Design the clear pane over the display of a hand-held water tester, 30,000 a year. Depths count from the crown of the surface on which a 0.25 mm cover film lies: that surface is curved across at 109.8 mm radius and straight lengthwise, the housing wall under it is 1.8 mm thick with a through opening of 22.4 × 18 mm, and the display's frame begins 3.1 mm down. The film shows 22 × 17.6 mm of the pane and must lie over its edge without a step, while the joint keeps out a metre of water (0.01 N/mm²).

The film has to run smoothly from housing to pane, so the pane's front takes the same 109.8 mm curve and lies flush with the surface. Clear polycarbonate sheet can be die-cut flat and crowned warm over a form, which is cheaper than an optical mould.

I make it 24.4 × 20 mm. That laps the opening by 1 mm on every side for the adhesive, and the film covers a 1.2 mm border. At 1 mm thick it leaves 0.8 mm of wall as a ledge underneath, and 2.1 mm of air to the display frame at the crown.

Water hardly loads it. For a plate held at its edges the stress is about 0.39 × 0.01 × 18² / 1² = 1.3 N/mm². The thickness is there for handling and thumbs. The corners have 2.2 mm radii, which a bent steel rule can cut.

CAD program (CadQuery, mm):

```python
"""Window."""

import cadquery as cq

BODY_H = 91
CROWN_R = 110
WINDOW_W, WINDOW_H, WINDOW_R, WINDOW_Z = 22, 17.6, 1, 71.5
RECESS = 0.2
PANE_T, PANE_LAP = 1, 1.2


def window_outline(grow=0):
    return (
        cq.Sketch()
        .rect(WINDOW_W + 2 * grow, WINDOW_H + 2 * grow)
        .vertices()
        .fillet(WINDOW_R + grow)
        .reset()
    )


outline = window_outline(PANE_LAP)
low = -PANE_T
high = 0

pane = (
    cq.Workplane("XY", origin=(0, WINDOW_Z, 0))
    .placeSketch(outline)
    .extrude(5, both=True)
)

layer = (
    cq.Workplane("XZ", origin=(0, 0, RECESS - CROWN_R))
    .circle(CROWN_R - RECESS + high)
    .circle(CROWN_R - RECESS + low)
    .extrude(2 * BODY_H, both=True)
    .intersect(pane)
)

result = layer
```
